Design the body of a powered left knee for a wearable robot. A motor-driven screw pulls a crank through links. Datum: the pivot, on the joint's mid-plane; mm forward and up.

- Pivot pin 16 diameter; crank hub 24.8 wide over its washers.
- Screw axis 68 forward. Its 26 mm bearing starts 214 up; the motor's block above takes four M4, 9 to each side and 16 fore and aft.
- Rail seat 97.3 forward, M3 at heights 63, 103, 143, 183.
- The nut's carriage must stop with its top at 198 (leg straight) and its foot at 49 (bent).
- Thigh bracket, on a plane 1 outboard: M5 27 forward, heights 110, 130, 160, 180; 5 mm dowels 20.5 forward, heights 88, 170.
- A flat plate closes the outboard side and carries the pin's other end, which is 14 diameter and 3.02 long with a 0.3 chamfer. Spare plates must fit.
- M3 screws hold the motor's cover on both sides, 100 forward at height 192 and 42 forward at 184; a panel over the plate, 100 forward at 56, 115 and 168; and the angle reader inside the inboard wall, 2 forward at 26.5.
- Screw force 3.4 kN, with up to 165 N m sideways at the pivot; width below 40.
- 100 a year.

I mill this from solid 7075-T6 as a tray open outboard. Cutters reach the whole cavity from there, and the linkage can be laid in complete. At 100 a year that beats a casting, whose seats would need machining anyway.

The cavity is 25 mm wide, 0.2 mm more than the hub. With 3.42 mm for the floor and the same for the plate, the body is 31.8 mm wide. The pin loads each wall with 1.7 kN from the screw and 165 / 0.0284 = 5.8 kN from the sideways moment: 7,500 / (16 × 3.12) = 150 MPa in the floor, less its hole's 0.3 mm chamfer, and 7,500 / (14 × 2.72) = 197 MPa in the plate, where the pin is 14 mm and bears on 2.72 mm.

The front wall is 5.7 mm thick behind the rail, with its screw heads sunk 2 mm. A 10 mm top wall holds the bearing in a 3 mm deep seat and takes the motor's M4 threads. Under it a shoulder at 200.3 mm, with room for a 2 mm soft pad, stops the straight leg; a 6 mm pin at 45.7 mm stops the bent one.

A 10 mm tab at the rear meets the thigh bracket. Pivot, dowel and stop-pin holes are reamed in one set-up, so spare plates fit. It is tumbled and anodised.

The model, in FreeCAD:

```python
"""Knee housing left. Origin on the pivot; x is outboard, y backward (forward is -y), z up along the screw."""

import math
import FreeCAD as App
import Part
from FreeCAD import Vector

LIFT = 25
RAIL_SCREWS = (38, 78, 118, 158)
SCREW_Y = -68
CAVITY, WALL = 12.5, 3.42
HALF = CAVITY + WALL
FRONT_Y, RAIL_Y, POCKET_Y, REAR_Y = -103, -97, -46, -38
KINK_Z, LUG_R = 105, 19
ROOF_Z, DECK_Z = 182, 192  # under and upper face of the housing's top wall; these and all heights above add the drive's lift
THRUST_Z = 189
THRUST_D = 26
BLOCK_SCREWS = [(x, y) for x in (-9, 9) for y in (-16, 16)]
RAIL_SHIM = 0.3
RAIL_RECESS = 2
FLEXION_STOP, EXTENSION_STOP = (-80, 45.7), 200.3  # a pin under the yoke and a shoulder over it
SHOULDER_Y = -79.5
PIVOT_D = 16
READER = (-2, 26.5)
CHEEK_SCREWS = [(-28, 76), (-17.5, 56)]
CHEEK_DOWELS = [(-23, 66), (-42, 112)]
PANEL_SCREWS = [(-100, 56), (-100, 115), (-100, 168)]
CAP_SCREWS = [(-100, 192), (-42, 184)]
TAB_FACE, TAB_T, TAB_SCREWS = 1, 10, [(-27, z) for z in (110, 130, 160, 180)]
TAB_DOWELS = [(-20.5, 88), (-20.5, 170)]
X, Y, Z = Vector(1, 0, 0), Vector(0, 1, 0), Vector(0, 0, 1)
PITCH = {3: 0.5, 4: 0.7}
CLEARANCE = {3: 3.4, 5: 5.5}
CAP_HEAD = {3: 5.5}
SUNK_HEAD = 2.24  # ISO 10642 head over thread diameter


def polar(radius, angle):
    return radius * math.cos(math.radians(angle)), radius * math.sin(math.radians(angle))


def outline(*corners):
    """A closed sketch through corners (y, z) or (y, z, radius)."""
    points, runs = [Vector(0, c[0], c[1]) for c in corners], []
    for k, (corner, here) in enumerate(zip(corners, points)):
        if len(corner) < 3:
            runs.append([here])
            continue
        back = (points[k - 1] - here).normalize()
        on = (points[(k + 1) % len(points)] - here).normalize()
        half = back.getAngle(on) / 2
        reach = corner[2] / math.tan(half)
        middle = (back + on).normalize() * (corner[2] * (1 / math.sin(half) - 1))
        runs.append([here + back * reach, here + middle, here + on * reach])
    edges = []
    for run, following in zip(runs, runs[1:] + runs[:1]):
        if len(run) == 3:
            edges.append(Part.Arc(*run).toShape())
        if (following[0] - run[-1]).Length > 1e-6:
            edges.append(Part.makeLine(run[-1], following[0]))
    return Part.Face(Part.Wire(edges))


def prism(sketch, start, end):
    """Extrudes a sketch along x."""
    return sketch.translated(X * start).extrude(X * (end - start))


def bore(at, along, profile):
    """A hole turned from a profile of (radius, depth) points."""
    points = [Vector(r, 0, depth) for r, depth in profile]
    solid = Part.Face(Part.makePolygon(points + points[:1])).revolve(Vector(0, 0, 0), Z, 360)
    solid.Placement = App.Placement(Vector(*at), App.Rotation(Z, along))
    return solid


def plain(at, along, d, depth, mouth=0):
    """A flat-ended hole, with a countersink of diameter mouth."""
    r, rim = d / 2, max(d, mouth) / 2
    profile = [(0, 0), (rim, 0)]
    if rim > r:
        profile.append((r, rim - r))
    return bore(at, along, profile + [(r, depth), (0, depth)])


def clear(at, along, m, depth, sunk=False, recess=0):
    if recess:
        r, head = CLEARANCE[m] / 2, (CAP_HEAD[m] + 1) / 2
        return bore(at, along, [(0, -2), (head, -2), (head, recess), (r, recess), (r, depth), (0, depth)])
    return plain(at, along, CLEARANCE[m], depth, SUNK_HEAD * m * sunk)


def tapped(at, along, m, depth, through=False):
    if through:
        return plain(at, along, m, depth)
    r, end = round(m - PITCH[m] + 0.01, 1) / 2, depth + 3 * PITCH[m]
    tip = end + r / math.tan(math.radians(59))
    return bore(at, along, [(0, 0), (m / 2, 0), (m / 2, depth), (r, depth), (r, end), (0, tip)])


def reamed(at, along, d, depth, lead_in=0.3):
    return plain(at, along, d, depth, d + 2 * lead_in)


def seat(at, along, d, depth, lead_in=0.3):
    return plain(at, along, d, depth, d + 2 * lead_in)


def lug_corners(front, rear):
    """Two corners that round the pivot between the tangents from the points front and rear."""
    def touch(p, way):
        return math.degrees(math.atan2(p[1], p[0]) % math.tau + way * math.acos(LUG_R / math.hypot(p[0], p[1])))

    first, last = touch(front, 1), touch(rear, -1) + 360
    quarter = (last - first) / 4
    return [(*polar(LUG_R / math.cos(math.radians(quarter)), first + k * quarter), LUG_R) for k in (1, 3)]


def housing_outline(top):
    foot = (FRONT_Y, 48, 2)
    return outline((FRONT_Y, top), foot, *lug_corners(foot, (REAR_Y, KINK_Z)), (REAR_Y, KINK_Z, 30), (REAR_Y, top))


def housing():
    roof, deck, bed, shoulder = ROOF_Z + LIFT, DECK_Z + LIFT, RAIL_Y - RAIL_SHIM, EXTENSION_STOP
    pocket = outline((bed, -50), (30, -50), (30, 50), (-23, 50), (POCKET_Y, 104, 20), (POCKET_Y, roof, 5), (SHOULDER_Y, roof, 5), (SHOULDER_Y, shoulder), (bed, shoulder, 5))
    part = prism(housing_outline(deck), -HALF, HALF)
    part = part.cut(Part.makeBox(HALF - CAVITY, 150, roof + 50, Vector(CAVITY, -120, -50)))  # seat of the side plate
    part = part.cut(prism(pocket, -CAVITY, HALF))
    tab = outline((REAR_Y - 2, 100), (-14, 58), (-14, 190, 5), (REAR_Y, 190, 5), (REAR_Y, 200), (REAR_Y - 2, 200))
    part = part.fuse(prism(tab, TAB_FACE - TAB_T, TAB_FACE)).removeSplitter()

    holes = [clear((TAB_FACE, y, z), -X, 5, TAB_T) for y, z in TAB_SCREWS]
    holes += [reamed((TAB_FACE, y, z), -X, 4.98, TAB_T) for y, z in TAB_DOWELS]
    holes += [reamed((-HALF, 0, 0), X, PIVOT_D + 0.02, WALL), reamed((-HALF, *FLEXION_STOP), X, 5.98, WALL), clear((-HALF, *READER), X, 3, WALL, sunk=True)]
    holes += [tapped((CAVITY, y, z), -X, 3, 8) for y, z in PANEL_SCREWS + CAP_SCREWS]
    holes += [tapped((-HALF, y, z), X, 3, 7) for y, z in CAP_SCREWS]
    holes += [tapped((CAVITY, y, z), -X, 4, 9) for y, z in CHEEK_SCREWS]
    holes += [reamed((CAVITY, y, z), -X, 3.98, CAVITY + HALF) for y, z in CHEEK_DOWELS]
    holes += [clear((0, FRONT_Y, z + LIFT), Y, 3, bed - FRONT_Y, recess=RAIL_RECESS) for z in RAIL_SCREWS]
    holes += [plain((0, SCREW_Y, deck), -Z, 22, DECK_Z - ROOF_Z + 4), seat((0, SCREW_Y, deck), -Z, THRUST_D, DECK_Z - THRUST_Z)]
    holes += [tapped((x, SCREW_Y + y, deck), -Z, 4, DECK_Z - ROOF_Z, y > 0) for x, y in BLOCK_SCREWS]
    return part.cut(holes).removeSplitter()


result = housing()
Part.show(result)
```
